Sixteen hinges on each folding drone are released by thumb, often a gloved and wet one. We make 1,600 of these a year, and one design must serve both hinge types.

Measure from the spring's seat, upward. Below the seat is a 3 mm web with a 5.1 mm hole. Above, an 8 mm hole guides the part, from 24 to 28 mm in one hinge and from 26 to 30 mm in the other, where the hinge's outside begins. The part is put in from outside.

The spring is 7 mm outside and 5.8 mm inside, and should be 10 mm long at rest. It pushes with about 4 N, rising to 9 N when pressed by 4 mm. A hardened 4 mm dowel pin, 35 mm long, crosses the part 14 mm above the seat and must not come loose. Slots in the hinge carry the pin's latch load, so the part only moves it.

Only the spring and a thumb load this part, so corrosion and easy turning choose the material: 303 stainless steel, turned in one piece and tumbled.

It has three diameters. A 5 mm stem goes through the spring and 2.5 mm into the web's hole. A 7.9 mm shank runs in the upper guide. The step between them, 10 mm above the seat, is where the spring pushes. Guided at both ends with 0.1 mm of play, the button slides without tipping much when it is pressed off centre.

The head is 11 mm across and 3 mm thick, and its underside is 40 mm above the seat. That leaves 10 mm over the taller hinge, so a 4 mm press never bottoms on it.

The cross hole is reamed to 3.97 mm, a press fit for the dowel. Once in, the pin also keeps the button from coming out of its hinge.

CAD program (build123d, mm):

```python
"""Latch button. z = 0 lies 6 mm below the spring's seat; the head is up."""

from build123d import *

LEAD = 0.5
PIN_D = 4
PIN_Z = 20
PIN_PRESS = 0.03
BUTTON_D, BUTTON_HEAD_D, BUTTON_HEAD_T, BUTTON_TOP, BUTTON_SEAT = 8, 11, 3, 49, 16
STEM_D, STEM_END, BUTTON_PLAY = 5, 3.5, 0.1
Y = Vector(0, 1, 0)
UP = (Align.CENTER, Align.CENTER, Align.MIN)
CUT = Mode.SUBTRACT


def peg(at, way, d, length, mode=Mode.ADD):
    with Locations(Plane(at, z_dir=way)):
        Cylinder(d / 2, length, align=UP, mode=mode)


def drill(at, way, d, depth, lead=0):
    peg(at, way, d, depth, CUT)
    if lead:
        with Locations(Plane(at, z_dir=way)):
            Cone(d / 2 + lead, d / 2, lead, align=UP, mode=CUT)


def through(at, way, d, length):
    drill(Vector(at) - way * length / 2, way, d, length)


def outline(points, plane=Plane.XZ):
    with BuildSketch(plane) as flat:
        with BuildLine():
            Polyline(*points, close=True)
        make_face()
    return flat.sketch


def spin(points, mode=Mode.ADD):
    revolve(outline(points), Axis.Z, mode=mode)


def button_profile():
    stem, shank, head, neck = STEM_D / 2, (BUTTON_D - BUTTON_PLAY) / 2, BUTTON_HEAD_D / 2, BUTTON_TOP - BUTTON_HEAD_T
    return [(stem - LEAD, STEM_END), (stem, STEM_END + LEAD), (stem, BUTTON_SEAT), (shank, BUTTON_SEAT), (shank, neck), (head, neck), (head, BUTTON_TOP - LEAD), (head - LEAD, BUTTON_TOP)]


with BuildPart() as part:
    spin([(0, STEM_END), *button_profile(), (0, BUTTON_TOP)])
    through((0, 0, PIN_Z), Y, PIN_D - PIN_PRESS, BUTTON_D)  # reamed for a press on the ISO 8734 pin

result = part.part
```
